This arm joins a front rotor to the body of a folding toy quadcopter. Origin: rotor axis; x points away from the hinge; z is height above ground, in mm.

- Hinge at x -52, turning 100° by hand: a 6.2 bore at z 25.5 to 29, and a pointed 4 mm pin from above, down to z 35.5. A sprung nose behind the hinge, midway through the swing, must click at both ends. It spans z 29.3 to 42.
- Motor 8.5 x 20 along x, axis z 35.9, front face x -9.3, fitted from below. Its two 0.8 leads leave through the hinge, plug already on.
- Bush 4 x 2, z 43 to 45, pushed up with 0.9 N. A crown wheel under it meshes with the motor's pinion.
- Cover screws: 1.2 x 6 at radius 9.3, ±52°, and 1.4 x 4 at x -35.3. Cap screws: 1.4 x 4 at (4.4, ±4.1).
- Leg pin, 2 mm, at x 8.4, z 26.9: keep it down. The open leg's heel bears up against the arm at z 28.3, out to x 11.2.
- Guard grips 3 wide, z 32.5 to 37.2, at the outer end.
- 400,000 yearly.

The mesh is the hard part: motor and upper bush must sit true to each other without adjustment. I mould the arm in ABS, open below, so that one core forms the motor's stop, its two cradles and the bush's shoulder.

The beam is 12.2 mm wide and 13 deep, with 1 mm walls round the can. It widens to a drum of 21.8 mm for the wheel. Three slots in the roof let in cooling air.

Both hinge bearings are one tube, tied to the knuckle by ribs. Its lower end is a 6 mm trunnion with a 3.6 mm bore for the leads. A 1.2 mm slit, open at the bottom, lets them in sideways, since the plug wouldn't pass the bore.

Two notches, 0.55 mm deep, lie in a band round the knuckle. Above the band the wall steps back 0.8 mm, to clear the sprung nose. Two ribs reach down over the leg's pin, and a tab takes the guard.

CAD program (build123d, mm):

```python
"""Front arm."""

import math
from build123d import *

WALL = 1.0
DRAFT = 1.0
FINE_DRAFT = 0.6
PLAY = 0.1
POD_PILOT = 1.1
POD_BOSS = 3.2
PIN_PILOT = 1.0
PIN_BOSS = 2.6
PILOT_DEPTH, SHORT_SCREW_L = 5, 4
FRONT_L = 52
FRONT_FOLD = 100
ARM_W, ARM_Z0, ARM_Z1, ARM_EDGE = 12.2, 29, 42, 0.6
POD_D, POD_Z0 = 21.8, 28.3
BLOCK_W, BLOCK_L = 16.4, 13.8
VENT_AT, VENT_PITCH, VENT_L, VENT_W = -25, 7, 2.4, 6.5
TAB_X, TAB_W, TAB_Z0, TAB_Z1 = 12.2, 3, 32.5, 37.2  # takes a push-on guard
RELIEF, RELIEF_R, RELIEF_AT, BAND_Z, BLEND_R = 0.8, 6.5, 3.7, 31.2, 1.5
HINGE_PIN, HINGE_PIN_Z, TRUNNION_D, TRUNNION_BORE, TRUNNION_Z = 4, 35.5, 6, 3.6, 25.5
LEAD_SLIT, LEAD_SLIT_ANGLE, LEAD_SLIT_Z = 1.2, 50, 34  # the motor's leads are laid into the trunnion from the side
NOTCH = 0.55
PLATE_Z0 = 30.2  # the cover's plate
PLATE_Z1 = PLATE_Z0 + WALL
CUP_SCREW_R, CUP_SCREW_ANGLES, ROOT_SCREW = 9.3, (52, -52), (-35.3, 0)
CAP_Z1 = 46
CAP_SEAT = 44.4
CAP_SCREWS = [(4.4, 4.1), (4.4, -4.1)]
LEG_X = 8.4
LEG_Z = 26.9
LEG_PIN = 2
LEG_NECK = 6.4
LUG_T = 1.5
HEEL_X = 11.2
MOTOR_D = 8.5
MOTOR_X = -9.3
MOTOR_Z = 35.9
CRADLES = (-13.3, -27.8)
ARCH_T = 1
BUSH_D = 4
BUSH_L = 2
SEAT_D = 6.4
PRESS = 0.04
TOP_BUSH_Z = CAP_Z1 - WALL - BUSH_L


def polar(r, angle, centre=(0, 0)):
    return centre[0] + r * math.cos(math.radians(angle)), centre[1] + r * math.sin(math.radians(angle))


def lean(height, angle=DRAFT):
    return height * math.tan(math.radians(angle))


CUP_SCREWS = [polar(CUP_SCREW_R, angle) for angle in CUP_SCREW_ANGLES]


def outline(points, inset=0):
    """A sketch through corners (x, y) or (x, y, radius), drawn in by inset."""
    corners = [(Vector(p[0], p[1]), p[2] if len(p) > 2 else 0) for p in points]
    if sum(a.cross(b).Z for (a, _), (b, _) in zip(corners, corners[1:] + corners[:1])) < 0:
        corners.reverse()
    bends = []
    for k, (p, r) in enumerate(corners):
        a, b = (p - corners[k - 1][0]).normalized(), (corners[(k + 1) % len(corners)][0] - p).normalized()
        turn = math.atan2(a.cross(b).Z, a.dot(b))
        inward = Vector(-a.Y - b.Y, a.X + b.X).normalized()
        p += inward * (inset / math.cos(turn / 2))
        r = r and max(r - inset * math.copysign(1, turn), 0.2)
        run = r * abs(math.tan(turn / 2))
        bends.append((p - a * run, p + inward * math.copysign(r / math.cos(turn / 2) - r, turn), p + b * run) if r else (p,))
    edges = []
    for bend, after in zip(bends, bends[1:] + bends[:1]):
        if len(bend) > 1:
            edges.append(Edge.make_three_point_arc(*bend))
        if (after[0] - bend[-1]).length > 1e-6:
            edges.append(Edge.make_line(bend[-1], after[0]))
    return Face(Wire(edges))


def rect(x0, x1, y0, y1, r=0):
    return outline([(x0, y0, r), (x1, y0, r), (x1, y1, r), (x0, y1, r)])


def disc(d, at=(0, 0)):
    return Face(Wire.make_circle(d / 2, Plane((*at, 0))))


def discs(d, spots):
    return [disc(d, at) for at in spots]


def pad(sketch, z0, z1, draft=DRAFT, on=Plane.XY, mode=Mode.ADD):
    """Extrudes sketches from z0 to z1 along the plane's normal; the draft draws them in toward z1."""
    faces = [on.offset(z0) * face for face in (sketch if isinstance(sketch, list) else [sketch])]
    return extrude(faces, abs(z1 - z0), dir=on.z_dir * math.copysign(1, z1 - z0), taper=draft, mode=mode)


def pocket(sketch, z0, z1, draft=DRAFT, on=Plane.XY):
    return pad(sketch, z0, z1, draft, on, Mode.SUBTRACT)


def tool(sketch, z0, z1, draft=DRAFT, on=Plane.XY):
    return pad(sketch, z0, z1, draft, on, Mode.PRIVATE)


def turned(profile, axis=Axis.Z, mode=Mode.ADD):
    """Revolves a profile of (radius, z) about z, or of (x, radius) about x."""
    return revolve((Plane.XZ if axis == Axis.Z else Plane.XY) * outline(profile), axis, mode=mode)


ACROSS = Plane.XZ  # sketches of (x, z); its normal is -y
ALONG = Plane.YZ  # sketches of (y, z); its normal is +x


def beam_plan(length, inset=0):
    r = ARM_W / 2 - inset
    return outline([(0, r), (-length - r, r, r), (-length - r, -r, r), (0, -r)])


def pod_plan():
    """The drum, blended into the block beside it."""
    half = BLOCK_W / 2
    x = -math.sqrt((POD_D / 2 + BLEND_R) ** 2 - (half + BLEND_R) ** 2)
    blends = [outline([(0, 0), (x, way * half), (x, way * (half + BLEND_R))]) - disc(2 * BLEND_R, (x, way * (half + BLEND_R))) for way in (1, -1)]
    return (disc(POD_D) + rect(-BLOCK_L, 0, -half, half, 1.5) + blends).face()


def arm_room(length, inset):
    """The inside of block and beam, which narrows in the knuckle."""
    block, beam, slim = BLOCK_W / 2, ARM_W / 2, ARM_W / 2 - RELIEF
    side = [(-4, block), (-BLOCK_L, block), (-BLOCK_L, beam), (-length + RELIEF_AT + 3, beam), (-length + RELIEF_AT + 1, slim), (-length - slim, slim, slim)]
    return outline(side + [(p[0], -p[1], *p[2:]) for p in reversed(side)], inset)


def arm_vents():
    return [rect(x - VENT_L / 2, x + VENT_L / 2, -VENT_W / 2, VENT_W / 2, 0.5) for x in (VENT_AT - VENT_PITCH, VENT_AT, VENT_AT + VENT_PITCH)]


def motor_slot(d):
    """An arch over the motor's axis, open downward."""
    r = d / 2
    return outline([(r + 0.06, ARM_Z0), (r, MOTOR_Z), (r, MOTOR_Z + r, r), (-r, MOTOR_Z + r, r), (-r, MOTOR_Z), (-r - 0.06, ARM_Z0)])


def radial(r0, r1, width, corner=0):
    """A strip in line with each cover screw at ±52°, rounded at its inner end if a corner radius is given."""
    strip = outline([(r0, -width / 2, corner), (r1, -width / 2), (r1, width / 2), (r0, width / 2, corner)])
    return [Rot(0, 0, angle) * strip for angle in CUP_SCREW_ANGLES]


def either_side(x0, x1, y0, y1):
    return [rect(x0, x1, y0, y1), rect(x0, x1, -y1, -y0)]


length = FRONT_L
fold = FRONT_FOLD

roof, rim, hinge = ARM_Z1 - WALL, lean(ARM_Z0 - POD_Z0), Pos(-length, 0)
with BuildPart() as part:
    pad(beam_plan(length), ARM_Z0, ARM_Z1)
    pad(pod_plan(), POD_Z0, ARM_Z1)
    chamfer(part.faces().sort_by(Axis.Z)[-1].edges(), ARM_EDGE * 0.7)
    # the knuckle steps back behind an arc and leaves a band with two detent notches
    x = -length + RELIEF_AT
    arc = outline([(x, ARM_Z1 + 1), (x, ARM_Z1 - 0.8), (x - RELIEF_R, ARM_Z1 - 0.8, RELIEF_R - 0.1), (x - RELIEF_R - 0.2, BAND_Z), (x - 12, BAND_Z), (x - 12, ARM_Z1 + 1)])
    add(tool(arc, -ARM_W, ARM_W, 0, ACROSS) - tool(beam_plan(length, RELIEF), ARM_Z0, ARM_Z1 + 1), mode=Mode.SUBTRACT)
    r = ARM_W / 2 - NOTCH
    notch = outline([(r, 0), (r + 1.5, -1.5), (r + 1.5, 1.5)])
    pocket([hinge * Rot(0, 0, 180 + side * fold / 2) * notch for side in (1, -1)], ARM_Z0, BAND_Z, 0)
    pocket(disc(POD_D - 2 * WALL), POD_Z0, roof)
    pocket(arm_room(length, WALL - rim), POD_Z0, roof)
    # arches: the motor's stop and its two cradles
    block, beam, seat = (BLOCK_W - WALL) / 2, (ARM_W - WALL) / 2, MOTOR_D + 0.04
    for x, half, d in ((MOTOR_X + 0.05, block, 5), (CRADLES[0], block, seat), (CRADLES[1], beam, seat)):
        add(tool(rect(x, x + ARCH_T + 0.2, -half, half), roof, MOTOR_Z - 2, FINE_DRAFT) - tool(motor_slot(d), x - 1, x + 2, 0, ALONG))
    # hinge tube, tied to the knuckle by three ribs; its lower end is the trunnion
    r, bore, pin, web = TRUNNION_D / 2, TRUNNION_BORE / 2, HINGE_PIN / 2 + 0.06, beam - RELIEF
    add(hinge * turned([(0, TRUNNION_Z), (r - 0.4, TRUNNION_Z), (r - 0.04, TRUNNION_Z + 0.4), (r, ARM_Z0), (r + 0.13, roof), (0, roof)], mode=Mode.PRIVATE))
    pad([hinge * rect(-0.65, 0.65, -web, web), hinge * rect(-web, 0, -0.65, 0.65)], roof, ARM_Z0, FINE_DRAFT)
    add(hinge * turned([(0, TRUNNION_Z), (bore + 0.1, TRUNNION_Z), (bore, HINGE_PIN_Z - 0.4), (pin - 0.06, HINGE_PIN_Z - 0.4), (pin, ARM_Z1 - 0.4), (pin + 0.4, ARM_Z1), (0, ARM_Z1)],
                       mode=Mode.PRIVATE), mode=Mode.SUBTRACT)
    pocket(hinge * Rot(0, 0, LEAD_SLIT_ANGLE) * rect(0, r + 0.4, -LEAD_SLIT / 2, LEAD_SLIT / 2), TRUNNION_Z, LEAD_SLIT_Z, FINE_DRAFT)
    # seat of the upper bush, which also centres the cap
    r, seat, top = SEAT_D / 2, (BUSH_D - PRESS) / 2, TOP_BUSH_Z + BUSH_L
    turned([(0, ARM_Z1), (r + 0.1, ARM_Z1), (r, CAP_Z1, 0.3), (0, CAP_Z1)])
    turned([(0, roof), (seat + 0.35, roof), (seat + 0.3, TOP_BUSH_Z + 0.1), (seat, TOP_BUSH_Z + 0.4), (seat, top), (1.3, top), (1.3, CAP_Z1), (0, CAP_Z1)], mode=Mode.SUBTRACT)
    # bosses for the screws
    foot = CAP_SEAT - SHORT_SCREW_L - 0.2
    pad(disc(POD_BOSS, ROOT_SCREW), roof, PLATE_Z1, FINE_DRAFT)
    pad(discs(POD_BOSS, CAP_SCREWS) + radial(CUP_SCREW_R - 2.2, CUP_SCREW_R, 1.6), roof, foot)
    pad(discs(POD_BOSS, CAP_SCREWS), ARM_Z1, CAP_SEAT - WALL)
    pad(radial(CUP_SCREW_R - PIN_BOSS / 2 - 0.1, POD_D / 2 - WALL / 2, PIN_BOSS + 0.7, PIN_BOSS / 2), roof, POD_Z0, FINE_DRAFT)
    # guard tab, two ledges for the leg's heel, and two ribs that hold its pins down
    pad(rect(POD_D / 2 - 0.8, TAB_X, -TAB_W / 2, TAB_W / 2), TAB_Z0, TAB_Z1)
    pad(either_side(POD_D / 2 - WALL + 0.1, HEEL_X + 0.4, TAB_W / 2 + 0.4, LEG_NECK / 2 + 0.2), POD_Z0, POD_Z0 + 1.5)
    y, r = LEG_NECK / 2 + 2 * PLAY, LEG_PIN / 2
    pad(either_side(LEG_X - r, LEG_X + r + 0.1, y - 0.05, y + LUG_T - 0.15), roof, LEG_Z + r + 0.05, FINE_DRAFT)
    pocket(arm_vents(), roof - 0.01, ARM_Z1, 0)
    pocket(discs(POD_PILOT, CAP_SCREWS), foot, CAP_SEAT, 0)
    pocket(disc(POD_PILOT, ROOT_SCREW), PLATE_Z1, PLATE_Z1 + PILOT_DEPTH, 0)
    pocket(discs(PIN_PILOT, CUP_SCREWS), POD_Z0, POD_Z0 + PILOT_DEPTH, 0)

result = part.part
```
